To keep a gripper's two jaws centred, each carriage carries a toothed bar that meshes with a shared pinion: 18 teeth, module 1.25, 12 mm wide. Measure from the pinion's axis with the jaw in its middle place. The carriage begins 41 mm along and offers a flat land with three M4 threads at 64, 94 and 124 mm, 14 mm to the side of the axis. Its notch ends 19 mm to the side, and 17 mm are free in front of the land. On the other side of the axis the notch is as wide and 1 mm deeper than the land, so that the other carriage's bar can run through it. The jaw moves 35 mm inward and 55 mm outward. Beside the pinion, a fixed plate offers a backing face 18.4 mm from the axis. If one jaw lands first, the teeth carry 980 N. Dust and water get in. Each gripper has two: 600 a year.

The pitch line lies 11.25 mm from the axis, so the tooth tips stand at 10 mm. A back at 18 mm makes the bar 8 mm high, and with 12 mm of width that is a stock key-steel section. I saw it to 200 mm, drill it and cut the teeth.

Thirty gaps cover the whole travel with some to spare. The teeth end before the three 4.5 mm screw holes, which lie in full section.

When the jaw is open, the pinion meets the bar 96 mm from the carriage. There the teeth push it away with 980 x tan 20° = 357 N, which would bend the 5.2 mm left under the gaps with over 600 MPa. The backing face stops it after 0.4 mm and takes the push from there on.

C45 lets the teeth be induction hardened while the rest stays tough.

The model, in CadQuery:

```python
"""Jaw rack."""

from math import pi, radians, tan
import cadquery as cq

CLEAR = {3: 3.4, 4: 4.5, 5: 5.5, 6: 6.6, 8: 9, 10: 11, 12: 13.5, 16: 17.5, 20: 22}
BACKLASH = 0.1
module, teeth = 1.25, 18
RACK_X = (67, 79)
RACK_Y = (-68, 132)
RACK_BACK = 18
RACK_GAPS = range(-17, 13)
RACK_LINE, RACK_PITCH = module * teeth / 2, pi * module
RACK_HOLES = [(64, 14), (94, 14), (124, 14)]

half = RACK_PITCH / 4 + BACKLASH / 2
tip, root = RACK_LINE - module, RACK_LINE + 1.25 * module
tip_half = half + module * tan(radians(20))
root_half = half - 1.25 * module * tan(radians(20))

outline = [(RACK_Y[0], tip)]
for k in RACK_GAPS:
    y = (k + 0.5) * RACK_PITCH
    outline += [(y - tip_half, tip), (y - root_half, root), (y + root_half, root), (y + tip_half, tip)]
outline += [(RACK_Y[1], tip), (RACK_Y[1], RACK_BACK), (RACK_Y[0], RACK_BACK)]

length = RACK_X[1] - RACK_X[0]
rack = (
    cq.Workplane("YZ", origin=(RACK_X[0], 0, 0))
    .polyline(outline)
    .close()
    .extrude(length)
    .pushPoints(RACK_HOLES)
    .circle(CLEAR[4] / 2)
    .cutBlind(length)
)

result = rack
```
